The guard of an inspection drone is a nylon lattice, and one of its diamond openings at the front is to carry a coloured badge. Five are needed a year.

- The opening's diagonals are 63.7 mm, one level and one upright. The strips round it are 2.8 mm thick, and on their inner face about 4 mm wide at the left, seen from outside, and wider at the right.
- The lattice's inner face is doubly curved. At mid-height it runs round a vertical axis at 144 mm radius, and it bulges outward with a radius of 204 mm. From about 11 mm to the right of the opening's middle, seen from outside, it runs straight on.
- The guard scrapes along walls, so the badge must not stand proud of it.
- Blades turn inside the guard: stay within 6 mm of its inner face.
- A boss of the guard stands behind the right strip, from 32 mm beside the opening's middle.
- No screws, and no holes in the strips.

A badge let into the front of the opening would be scraped, so it goes behind the strips and is bonded to their inner face.

That face curves both ways and straightens on one side. A flat plate would touch it only in places, so the badge is a shell 2 mm thick whose front follows the guard's inner face exactly. Sintered PA12 gives that shape without a tool, and takes paint.

The visible part is a diamond with 55 mm diagonals, rounded slightly at its corners. It leaves about 3 mm of open air to the strips all round, so it reads as a separate piece. A level bar, 62 mm long and 10 mm high, forms a tab at each side. The tabs' four corners reach about 2.5 mm behind the strips, and that is where the glue goes. The area is small, but the badge carries only itself.

The model, in CadQuery:

```python
"""Badge. Fills a diamond of the lattice, with its two tabs bonded behind the strips.

The origin is on the vertical axis that this corner of the guard runs round, level with the opening's middle.
z is up, and the opening's middle lies 55.7 degrees round from x.
"""

import math
import cadquery as cq

GUARD_R, GUARD_BULGE, GUARD_H = 140, 7, 140
GUARD_T = 2.8
RAIL_W = 17
LAP_TO = 47
PANEL_Z = GUARD_H / 2 - RAIL_W
DIAMONDS = 5
LATTICE_PITCH = 68
BADGE_HALF, BADGE_TAB, BADGE_TAB_W, BADGE_T = 27.5, 31, 10, 2


def guard_wall(inner, outer):
    """The barrel of a corner, between two offsets from its outer face, with a straight run at each end."""
    r0, r1 = GUARD_R + inner, GUARD_R + outer
    section = (
        cq.Workplane("XZ")
        .moveTo(r0, -GUARD_H / 2)
        .lineTo(r0, -PANEL_Z)
        .threePointArc((r0 + GUARD_BULGE, 0), (r0, PANEL_Z))
        .lineTo(r0, GUARD_H / 2)
        .lineTo(r1, GUARD_H / 2)
        .lineTo(r1, PANEL_Z)
        .threePointArc((r1 + GUARD_BULGE, 0), (r1, -PANEL_Z))
        .lineTo(r1, -GUARD_H / 2)
        .close()
        .val()
    )
    wall = (
        cq.Workplane("XZ")
        .add(section)
        .toPending()
        .revolve(120, (0, 0, 0), (0, 1, 0))
        .rotate((0, 0, 0), (0, 0, 1), -60)
    )
    for way in (-1, 1):
        run = cq.Workplane("XZ").add(section).toPending().extrude(-way * LAP_TO)
        wall = wall.union(run.rotate((0, 0, 0), (0, 0, 1), 60 * way))
    return wall


def on_guard(arc):
    """An upright plane at GUARD_R, 7 mm inside the outer face at mid-height, so far round from the corner's middle: x along the band, y up, z outward."""
    way = cq.Vector(math.cos(arc / GUARD_R), math.sin(arc / GUARD_R), 0)
    return cq.Plane(origin=way * GUARD_R, xDir=(-way.y, way.x, 0), normal=way)


plane = on_guard(LATTICE_PITCH * (DIAMONDS - 1) / 2)
diamond = (
    cq.Workplane(plane)
    .placeSketch(cq.Sketch().regularPolygon(BADGE_HALF, 4).vertices().fillet(1.5))
    .extrude(3 * GUARD_BULGE, both=True)
)
tabs = (
    cq.Workplane(plane)
    .placeSketch(cq.Sketch().rect(2 * BADGE_TAB, BADGE_TAB_W).vertices().fillet(1))
    .extrude(3 * GUARD_BULGE, both=True)
)
badge = guard_wall(-GUARD_T - BADGE_T, -GUARD_T).intersect(diamond.union(tabs))

result = badge
```
